Two upright side plates, 1.9 mm thick and with inner faces 52 mm apart, carry the tail boom of a 20 kg drone behind its rotor pylon, and this part must keep them from shifting against each other sideways. Each plate has a 3.4 mm hole at x = -84 and another at x = -200 mm from the rotor mast, all at one height, 93 mm above the deck that ties the plates below; the plates' upper edge is 5.5 mm above the holes and the boom's tube begins at x = -212. A hard landing on one fin twists the boom with 31 Nm, which is 330 N sideways at the rear holes, the rotor shakes the frame at up to 16.7 Hz, so stiffness counts more than strength, and one is needed per aircraft, 60 a year.

Sideways shear between two plates is best taken by diagonals. I cut a flat lattice from 6.35 mm aluminium plate: two crossed bars, 4 mm wide, and a cross bar at each end.

Under 330 N each diagonal carries 165 / 0.355 = 465 N, or 18 MPa. Stiffness is the real gain: the pair gives about 3.6 kN/mm sideways. A solid plate of the same outline would weigh about 110 g; the lattice weighs about 25 g.

The thickness comes from the fastening. M3 screws enter through the side plates into the brace's edges, and 6.35 mm leaves 1.7 mm of metal above and below the thread. At each corner a pad of 8 x 11 mm gives room for 7 mm of thread.

The profile is cut in one pass, and only the four edge holes are drilled and tapped afterwards. The rear end stops at x = -204, 8 mm ahead of the boom's tube.

The model, in build123d:

```python
"""Tail brace. A lattice between the side plates, from the pylon to the boom's spar, which keeps the boom from wagging at the rotor's speed."""

import math
from build123d import *

FRAME_Y = 26
BAR_T = 6.35
BRACE_X = (-200, -84)
BRACE_BAR = 4
GRIP_THREAD = (26, 1)
THREAD_PITCH = {2.5: 0.45, 3: 0.5, 4: 0.7, 5: 0.8, 6: 1.0, 8: 1.25, GRIP_THREAD[0]: GRIP_THREAD[1]}
Y = Vector(0, 1, 0)
Z = Vector(0, 0, 1)
CUT = Mode.SUBTRACT
SIDES = (1, -1)


def at(point, z=Z, x=None):
    """A place at point whose z looks along z."""
    return Location(Plane(Vector(point), x_dir=x, z_dir=z))


def turned(points):
    """A profile (radius, z) revolved about z."""
    return Solid.revolve(Face(Wire.make_polygon([(r, 0, z) for r, z in points])), 360, Axis.Z)


def drill(d, depth, above=0.0):
    """A drilled hole with its point, down from each current location."""
    add(turned([(0, above), (d / 2, above), (d / 2, -depth), (0, -depth - 0.3 * d)]), mode=CUT)


def bore(d, depth, above=0.0):
    """A hole with a flat floor, or right through, down from each current location."""
    add(Solid.make_cylinder(d / 2, depth + above, Plane((0, 0, -depth))), mode=CUT)


def tap(size, depth):
    """A blind metric thread, and the core hole under it."""
    bore(size, depth)
    drill(size - THREAD_PITCH[size], depth + 3 * THREAD_PITCH[size])


with BuildPart() as brace:
    with BuildSketch():
        for a, b in zip(BRACE_X, BRACE_X[1:]):
            with Locations(((a + b) / 2, 0)):
                for s in SIDES:
                    Rectangle(math.hypot(b - a, 2 * FRAME_Y - 8), BRACE_BAR, rotation=s * math.degrees(math.atan2(2 * FRAME_Y - 8, b - a)))
        with Locations(*[(x, s * (FRAME_Y - 5.5)) for x in BRACE_X for s in SIDES]):
            Rectangle(8, 11)
        with Locations(*[(x, 0) for x in BRACE_X]):
            Rectangle(BRACE_BAR, 2 * FRAME_Y)
    extrude(amount=BAR_T)
    with Locations(*[at((x, s * FRAME_Y, BAR_T / 2), s * Y) for x in BRACE_X for s in SIDES]):
        tap(3, 7)

result = brace.part
```
